Needed: the gas jet for a fireplace burner, 3,000 a year. Natural gas arrives at 8.7 mbar and the heat input should be 7 to 8 kW.

Heights are from the top face of the jet holder. The holder has an M10 x 1 thread, 14 mm deep. A copper washer, 10.2 x 16 x 1 mm, seals between jet and holder.

The burner is an upright tube of 22.6 mm bore that starts at -2 mm and surrounds the jet. Nothing else centres its foot, so the jet must. Two 10 mm air holes in the tube have their centres at 16 mm; the gas should leave level with them, not above their centres.

The jet sits inside the firebox and gets hot. A fitter must be able to change it with an ordinary spanner once the burner is off.

Heat input settles the hole. At 8.7 mbar natural gas leaves at about 49 m/s; a 2.38 mm hole, 4.45 mm², with a flow factor of 0.9 and 38 MJ/m³ passes 7.5 kW. That is a stock number 42 drill.

I turn the jet from 19 mm hexagon brass, C360, which cuts cleanly and needs no milling for the spanner. The hexagon does a second job: it measures 21.9 mm across corners, so it centres the 22.6 mm tube with 0.3 mm play on each side. 

Above the 6 mm high hexagon a 10 mm nose rises 8 mm. With the washer, its tip is at 15 mm, just below the centres of the air holes.

The shank is 13 mm long and stays clear of the thread's bottom. A 2 mm relief under the hexagon lets it seat fully on the washer. A 5 mm bore with a drill-point cone feeds the jet hole, which is then only about 4 mm long and easy to drill.

The model, in FreeCAD:

```python
"""Orifice. Seals on the jet holder with a copper washer, inside the firebox. The corners of its hexagon centre the burner.
Here z = 0 is the underside of the hexagon, 1 mm above the top face of the holder."""

from math import cos, radians, sin, tan
import FreeCAD as App
import Part
from FreeCAD import Vector

JET_D, JET_AF, JET_HEX, JET_NOSE, JET_THREAD, JET_SHANK, JET_BORE = 2.38, 19, 6, 8, 10, 13, 5  # number 42 jet on M10 x 1

nose = JET_HEX + JET_NOSE
corner = JET_AF / 2 / cos(radians(30))
points = [Vector(corner * cos(radians(a)), corner * sin(radians(a)), 0) for a in range(0, 360, 60)]
hexagon = Part.Face(Part.makePolygon(points + points[:1])).extrude(Vector(0, 0, JET_HEX))
part = Part.makeCylinder(JET_THREAD / 2, JET_SHANK + nose, Vector(0, 0, -JET_SHANK))
part = part.makeChamfer(0.8, [e for e in part.Edges if e.isClosed()])
part = part.fuse(hexagon)

undercut = Part.makeCylinder(JET_THREAD, 2, Vector(0, 0, -2)).cut(
    Part.makeCylinder((JET_THREAD - 1.6) / 2, 2, Vector(0, 0, -2))
)
bore = Part.makeCylinder(JET_BORE / 2, JET_SHANK + nose - 5, Vector(0, 0, -JET_SHANK)).fuse(
    Part.makeCone(JET_BORE / 2, 0, JET_BORE / 2 / tan(radians(59)), Vector(0, 0, nose - 5))
)
jet = Part.makeCylinder(JET_D / 2, nose)

result = part.cut(undercut).cut(bore).cut(jet).removeSplitter()
Part.show(result)
```
